The elbow of a welding robot is a housing with a motor and belt inside. This part closes the hole at its back, through which both are fitted.

Seen along the forearm's axis, which is the datum, with left and up positive:
- The hole is a circle of 79 mm radius joined to a rectangle that reaches 131 mm to the right, from +40 to −85 mm in height.
- The milled rim round it ends at 86 mm radius and 138 mm to the right. The casting's edge is rounded and drafted, so the rim narrows toward the right: above it ends at +47.8 mm beside the disc and at +45.7 mm at the right end, below at −93.7 mm under the axis and at −89.9 mm at the right end.
- M4 threads at (−129, 39), (−129, −85), (−10, −87), (74, −33), (66, 47) and (−45, 66).
- The joint is sealed with liquid sealant, to IP54.
- The motor's tail ends 12 mm inside the rim.
- 200 a year; taken off only for belt service.

The rim is flat and nothing sticks out of the hole, so a flat plate does the job. It is laser cut from 2 mm mild steel S235, which needs no tool and no bend.

The outline is a disc of 86 mm radius joined to a rectangle that narrows to the right: on the axis it ends at +48 and −93 mm, and at its right end, at −138 mm, it ends at +45 and −89 mm. This laps the hole by 7 mm round the disc and at the side, by at least 5 mm above and by at least 4 mm below. At the right end the rim itself is only 5.7 mm wide above and 4.9 mm below: still enough land for a bead of sealant. But there a plain rectangle, +48 and −93 mm all along, would overhang the rim by 2.3 mm above and 3.1 mm below. The slanted edges lie about 0.7 mm or more inside it.

Six holes of 4.5 mm give the M4 screws some play for the casting. Corners are rounded to 3 mm.

CAD program (build123d, mm):

```python
"""Rear cover."""

from build123d import *

CUT = Mode.SUBTRACT
ELBOW_R = 86
ELBOW_BACK = 50
ELBOW_SIDE = -138


def outline(points, radius=0, inset=0):
    """A polygon with rounded corners, drawn in by inset."""
    turn = sum(a[0] * b[1] - a[1] * b[0] for a, b in zip(points, [*points[1:], points[0]]))
    with BuildSketch() as shape:
        Polygon(*(points if turn > 0 else points[::-1]), align=None)
        if inset:
            offset(amount=-inset, kind=Kind.INTERSECTION)
        if radius:
            fillet(shape.vertices(), radius)
    return shape.sketch


REAR_COVER_SCREWS = [Vector(ELBOW_BACK, y, z) for y, z in ((-129, 39), (-129, -85), (-10, -87), (74, -33), (66, 47), (-45, 66))]
REAR_COVER_T = 2

with BuildPart() as cover:
    with BuildSketch() as blank:
        Circle(ELBOW_R)
        add(outline([(ELBOW_SIDE, -89), (0, -93), (0, 48), (ELBOW_SIDE, 45)]))  # narrows with the casting's rim
        fillet(blank.vertices(), 3)
        with Locations(*[(p.Y, p.Z) for p in REAR_COVER_SCREWS]):
            Circle(4.5 / 2, mode=CUT)
    extrude(amount=REAR_COVER_T)

result = cover.part
```
